A welding torch hangs on a robot's tool flange. The torch's mount may carry welding voltage while the flange is earthed. This part carries one on the other and lets no current through. z = 0 is the flange's face, with z toward the torch.

- Flange (ISO 9409-1-50-4-M6): boss Ø63, standing 6 mm out of a Ø80 shoulder. Four M6 threads on a 50 mm circle at 45°; a Ø6 pin hole on the same circle at 0°.
- Torch mount: aluminium, Ø78, with a Ø31.4 × 3 mm centring boss. Four M4 screws come from its side at x = ±7, y = ±25.5 mm, and reach 8.25 mm past its face.
- Load: 36 N m in any direction, and 150 N.
- Room along z: at most 15 mm between flange and mount.
- Spatter and metal dust settle on the outside.

Phenolic laminate insulates, is stiff and takes threads. The part is turned from a blank sawn out of 20 mm sheet, and drilled, so that its layers lie across the screws. In rod the layers run along them, and the threads and sunk heads would split them apart.

Two separate sets of screws keep the metals apart. Four M6 hold the disc on the flange, their heads sunk 1.5 mm below the mount's face. The mount's M4 screws go into threads in the disc itself. The disc is 10 mm thick, so their tips stop 1.75 mm short of the flange. The Ø6 pin sits in a blind hole, 6.5 mm deep.

Tilting by 36 N m about the rim pulls the worst M4 screw with about 300 N, and a straight pull of 150 N adds about 40 N, shared over 8 mm of thread.

A rim reaches 5.5 mm back over the flange's boss. Bored Ø63.1, it centres the disc. It also keeps spatter and dust out of the 6 mm groove between disc and shoulder. It doesn't lengthen the way that dust must bridge: that is 15.5 mm and a 0.5 mm gap, against 10 mm and another 7.5 mm across the back of a plain disc. The rim stops 0.5 mm short of the shoulder so that the faces meet. The Ø31.5 bore takes the mount's boss.

The model, in CadQuery:

```python
"""Insulator. Here the flange's face is at z = -105 and the torch lies toward -z; the adapter is the torch's mount.
Flange screws and adapter screws don't meet, and the dowel's hole is blind, so no welding current reaches the bearings."""

import cadquery as cq

EDGE = 0.5  # lead-in chamfer
CLEARANCE = {2: 2.4, 2.5: 2.9, 3: 3.4, 4: 4.5, 5: 5.5, 6: 6.6, 8: 9}
SUNK_HEAD = 2.24  # ISO 10642, times the thread
FLANGE_Z = -105
FLANGE_BOSS_H = 6
ISO_D, ISO_PCD, ISO_RECESS, ISO_PIN = 63, 50, 31.5, 6  # ISO 9409-1-50-4-M6
INSULATOR_D, INSULATOR_LOW = 78, -115
ADAPTER_HOLE = (7, 25.5)

INSULATOR_TOP = FLANGE_Z + FLANGE_BOSS_H - 0.5
INSULATOR_SUNK = 1.5  # keeps the screw heads clear of the adapter

# turned ring, chamfered everywhere but in the recess's inner corner
body = (
    cq.Workplane("XY", origin=(0, 0, INSULATOR_LOW))
    .circle(INSULATOR_D / 2)
    .extrude(INSULATOR_TOP - INSULATOR_LOW)
    .faces(">Z")
    .workplane()
    .cboreHole(ISO_RECESS, ISO_D + 0.1, INSULATOR_TOP - FLANGE_Z)
    .edges("%CIRCLE")
    .filter(lambda e: abs(e.Center().z - FLANGE_Z) > 0.1 or e.radius() < ISO_D / 2)
    .chamfer(EDGE)
)

# flange screws, sunk from below
body = (
    body.faces("<Z")
    .workplane(origin=(0, 0, INSULATOR_LOW))
    .polarArray(ISO_PCD / 2, 45, 360, 4)
    .cskHole(CLEARANCE[6], SUNK_HEAD * 6 + 2 * INSULATOR_SUNK, 90)
)

# dowel pin, reamed
pin = (
    cq.Workplane("XY", origin=(ISO_PCD / 2, 0, FLANGE_Z))
    .circle((ISO_PIN + 0.02) / 2)
    .extrude(-6.5)
)
body = body.cut(pin)

# adapter screws, M4 through
result = (
    body.faces("<Z")
    .workplane(origin=(0, 0, INSULATOR_LOW))
    .rect(2 * ADAPTER_HOLE[0], 2 * ADAPTER_HOLE[1], forConstruction=True)
    .vertices()
    .hole(4)
)
```
